- Carries the starboard half of a spraying drone on the ground.
- Datum: floor under the aircraft's middle; x to port, y aft, z up.
- Two sockets, bored 22.3 mm, hold upright ends at x = −155, y = ±200, from z = 515 to 585. M5 bolts cross them along x at z = 523.5 and 576.5. A push-in plug closes each upper end of the tube.
- Two rubber pads, 38 mm long, sit at x = −226, y = −217 and 338, around an axis at z = 15. An M4 bolt crosses each along x.
- A crossbar joint grips the rear leg at (−201, 364, 178), and an antenna pod the front leg at (−184, −246, 288). Each has 4.4 mm pegs from two opposite sides, square to the leg: the joint's also square to x, the pod's 30° from x in plan, outboard end aft.
- Hard landing: 540 N on the front pad, 345 N on the rear.
- Mud, fertiliser, daily washing.
- 20,000 needed yearly.

One tube can be both legs and the runner, with no joint to work loose. The sockets fix its outside at 22 mm; I take a 1.5 mm wall in 6061. If the rear leg stood alone, its pad would bend it with 345 N × 155 mm = 53 N m. Over 464 mm³ that is 115 MPa just below the socket, and some 130 MPa at the holes of its lower bolt, about half the yield of T6.

All eight bends have a 55 mm centre-line radius, so one bending tool makes them. The tube is bent soft and aged afterwards. Below the knees at z = 480 everything lies in one leaning plane.

The bends leave about 51 mm of straight tube at the front pad and 45 mm at the rear, enough for 38 mm pads. Between them the runner arches to z = 85, so the ground is met at the pads.

Holes are drilled last: 5.5 mm for the socket bolts, 4.5 mm for pad bolts and pegs, 4 mm for the drains.

Washing water seeps in past bolts and pegs. Without drains it would stand some 7 mm deep in the two low runs, below the pad bolts' holes, and its fertiliser would eat the wall from inside. A 4 mm hole through the underside beside each pad, at y = −194 and 312, lets it out.

CAD program (FreeCAD, mm):

```python
"""Starboard skid."""

import math
import FreeCAD as App
import Part
from FreeCAD import Vector

FRAME_Z = 550  # middle of the sockets
SIDES = (1, -1)
BEAM_H = 70
PORT_Z = 26.5  # socket bolts, above and below that middle
SKID_D, SKID_WALL, SKID_BEND = 22, 1.5, 55
LEG_X, LEG_Y, LEG_KNEE = 155, 200, 480
FOOT_X, FOOT_Z, PAD_Y = 226, 15, (-217, 338)
DRAIN_D, DRAIN_Y = 4, (-194, 312)  # in the low runs, just clear of the pads
SKID_RUN = [(-312, FOOT_Z), (-175, FOOT_Z), (-65, 85), (195, 85), (298, FOOT_Z), (452, FOOT_Z)]
BAR_Z = 178
KEY_D = 4.5
POD_Z = 288
POD_SPLAY = 30


def sin(angle):
    return math.sin(math.radians(angle))


def cos(angle):
    return math.cos(math.radians(angle))


def grid(across, along):
    return [(i * across / 2, j * along / 2) for i in SIDES for j in SIDES]


def skid_points(side):
    lean = (FOOT_X - LEG_X) / (LEG_KNEE - FOOT_Z)
    run = [(-LEG_Y, LEG_KNEE), *SKID_RUN, (LEG_Y, LEG_KNEE)]
    ends = [Vector(side * LEG_X, y, FRAME_Z + BEAM_H / 2) for y in (-LEG_Y, LEG_Y)]
    return [ends[0], *(Vector(side * (FOOT_X - lean * (z - FOOT_Z)), y, z) for y, z in run), ends[1]]


def on_leg(side, rear, z):
    """The point of a leg at that height, and the leg's upward direction."""
    points = skid_points(side)
    top, foot = (points[-2], points[-3]) if rear else points[1:3]
    return foot + (top - foot) * ((z - foot.z) / (top.z - foot.z)), (top - foot).normalize()


def tee_place(side):
    """The middle of the tee's key hole, and its direction."""
    point, up = on_leg(side, True, BAR_Z)
    return point, Vector(-side, 0, 0).cross(up).normalize()


def pod_place(side):
    """The middle of the pod's key hole, and its direction."""
    point, up = on_leg(side, False, POD_Z)
    return point, Vector(side * sin(POD_SPLAY), -cos(POD_SPLAY), 0).cross(up).normalize()


def sweep(path, start, radius):
    profile = Part.Wire(Part.makeCircle(radius, start, Vector(0, 0, 1)))
    return path.makePipeShell([profile], True, False)


side = -1

points = skid_points(side)
edges = []
last = points[0]
for before, corner, after in zip(points, points[1:], points[2:]):
    come, go = (corner - before).normalize(), (after - corner).normalize()
    half = come.getAngle(go) / 2
    reach = SKID_BEND * math.tan(half)
    start, end = corner - come * reach, corner + go * reach
    middle = corner + (go - come).normalize() * (SKID_BEND / math.cos(half) - SKID_BEND)
    edges.append(Part.LineSegment(last, start).toShape())
    edges.append(Part.Arc(start, middle, end).toShape())
    last = end
edges.append(Part.LineSegment(last, points[-1]).toShape())
path = Part.Wire(edges)

tube = sweep(path, points[0], SKID_D / 2).cut(sweep(path, points[0], SKID_D / 2 - SKID_WALL))

holes = []
for y, z in grid(2 * LEG_Y, 2 * PORT_Z):
    holes.append(Part.makeCylinder(5.5 / 2, 600, Vector(-300, y, FRAME_Z + z), Vector(1, 0, 0)))
for y in PAD_Y:
    holes.append(Part.makeCylinder(4.5 / 2, 600, Vector(-300, y, FOOT_Z), Vector(1, 0, 0)))
for y in DRAIN_Y:  # drains, through the underside only
    holes.append(Part.makeCylinder(DRAIN_D / 2, FOOT_Z, Vector(side * FOOT_X, y, 0)))
for point, direction in (tee_place(side), pod_place(side)):
    holes.append(Part.makeCylinder(KEY_D / 2, 30, point - direction * 15, direction))

result = tube.cut(holes)
Part.show(result)
```
